A doll offers a sprig of flowers, and two of its blooms are large daisies. Each bloom sits at the tip of a 0.9 mm wire stem and is lifted and lowered every 15 seconds.

What the petals must suit:

- The flower's eye is a stud that goes through their middle: shank 2.6 mm in diameter, head 5 mm, put in from the front.
- The whole sprig may weigh no more than 5 g.
- It has to read as a daisy from a metre away, at no more than 25 mm across.
- It hangs in the open, gathers dust and is brushed by sleeves, so it should give way when touched.
- 200 a year, all alike.

Cloth of 0.5 mm gives when a sleeve brushes it and weighs next to nothing: a full disc 20 mm across holds only 0.16 cm³. Laser cutting makes the fine notches without a punch, and every flower comes out alike.

The bloom is 20 mm across with 16 petals in one piece. The notches between them run in from the edge to 5.4 mm from the centre and open to about 1 mm, so single petals show from a distance while the middle stays whole. Each petal is about 2.5 mm wide near its rounded tip, enough not to curl up like a thread.

The centre hole is 2.8 mm, an easy fit on the shank. Under the 5 mm head that leaves a ring 1.1 mm wide for glue, hidden by the eye.

CAD program (FreeCAD, mm):

```python
"""Daisy."""

import math
import FreeCAD as App
import Part
from FreeCAD import Vector

CLOTH = 0.5
STEMS = [([(-48, 28, 351), (-48, 28, 368), (-51, 37, 377), (-65, 40, 377)], 15),
         ([(-45, 29.5, 351), (-45, 29.5, 370), (-47, 39, 383), (-55, 44, 392)], 20),
         ([(-42.5, 27.5, 351), (-42.5, 27.5, 370), (-41, 37, 381), (-47, 41, 401)], 20)]
PETALS = 16
EYE_SHANK = (2.6, 5)


def polar(r, degrees):
    return Vector(r * math.cos(math.radians(degrees)), r * math.sin(math.radians(degrees)), 0)


d = STEMS[1][1]
petals = PETALS
hole = EYE_SHANK[0] + 0.2

edges = []
for k in range(petals):
    a, b, c, e, f = (polar(d * r, 360 * (k + s) / petals) for r, s in ((0.27, 0), (0.45, 0.14), (0.5, 0.5), (0.45, 0.86), (0.27, 1)))
    edges.append(Part.LineSegment(a, b).toShape())
    edges.append(Part.Arc(b, c, e).toShape())
    edges.append(Part.LineSegment(e, f).toShape())

flower = Part.Face(Part.Wire(edges)).extrude(Vector(0, 0, CLOTH))
flower = flower.cut(Part.makeCylinder(hole / 2, CLOTH))

result = flower
Part.show(result)
```
